Once the cover of a lunar module has sprung open, a pin on each side must jump out behind it and keep it open through a violent throw. Four pins are needed a year, two per module.

Measured outward along the pin from the inner face of a fixed plate:

- The plate is 0.5 mm thick, with a 3.4 mm hole that must carry no load.
- The cover's cheek moves past between 1.7 and 2.7 mm. While the cover is shut, the pin rests against the cheek's inner face.
- Behind the plate is a bore, 4.1 mm in diameter and 10.5 mm deep, with a 1.6 mm vent through its floor. A spring of 3.6 mm outside diameter pushes the pin with about 1 N and needs 4 mm of length when the pin is back.
- Side load from the cheek: 285 N, and 570 N in a test throw without payload.
- The pin is pressed back by hand to shut the cover.
- Vacuum, dust, no grease.

The pin is short, heavily loaded across its nose, and slides dry. I turn it from 420 stainless and harden it to 48 HRC, so that neither the cheek's edge nor the bore marks it.

The body is 4 mm in diameter and 4.3 mm long, with 0.1 mm of play in the bore. Its shoulder meets the plate from behind and ends the 2.2 mm stroke, so the pin cannot fly out.

The nose is 3 mm in diameter, which leaves 0.2 mm all round in the plate's hole. It is 3.9 mm long. Pushed back, its tip just touches the cheek's inner face; sprung out, it reaches 1.2 mm past the cheek.

The load acts 2.2 mm from the shoulder: 285·2.2/2.65 = 237 MPa in bending, and 473 MPa in an empty throw. The tip has only a 0.1 mm chamfer, so the cheek bears on a full cylinder.

The part in build123d (millimetres):

```python
"""Lock pin, nose up. Its shoulder lies on z = 0, which is the plate's inner face once the pin has sprung out. The nose rides on the cover's cheek, and springs out behind it; both pins are pressed back to shut the cover."""

from build123d import *

SHEET_T = 0.5
LOCK_D = 4
LOCK_L = 4.3
LOCK_NOSE_D = 3
LOCK_STROKE = 2.2
CHEEK_GAP = 1.2
LOCK_NOSE_L = LOCK_STROKE + SHEET_T + CHEEK_GAP


def outline(points, radius=0):
    """A face through corner points, all rounded alike."""
    face = Face(Wire.make_polygon([Vector(p) for p in points]))
    face = face.fillet_2d(radius, face.vertices()) if radius else face
    return face if face.normal_at().Z > 0 else -face


def turned(*profile):
    """A half section, as radius and height, ready to revolve about Z."""
    return Plane.XZ * outline(profile)


r, nose, tip = LOCK_D / 2, LOCK_NOSE_D / 2, LOCK_NOSE_L
with BuildPart() as pin:
    revolve(turned((0, -LOCK_L), (r, -LOCK_L), (r, 0), (nose, 0), (nose, tip - 0.1), (nose - 0.1, tip), (0, tip)), Axis.Z)

result = pin.part
```
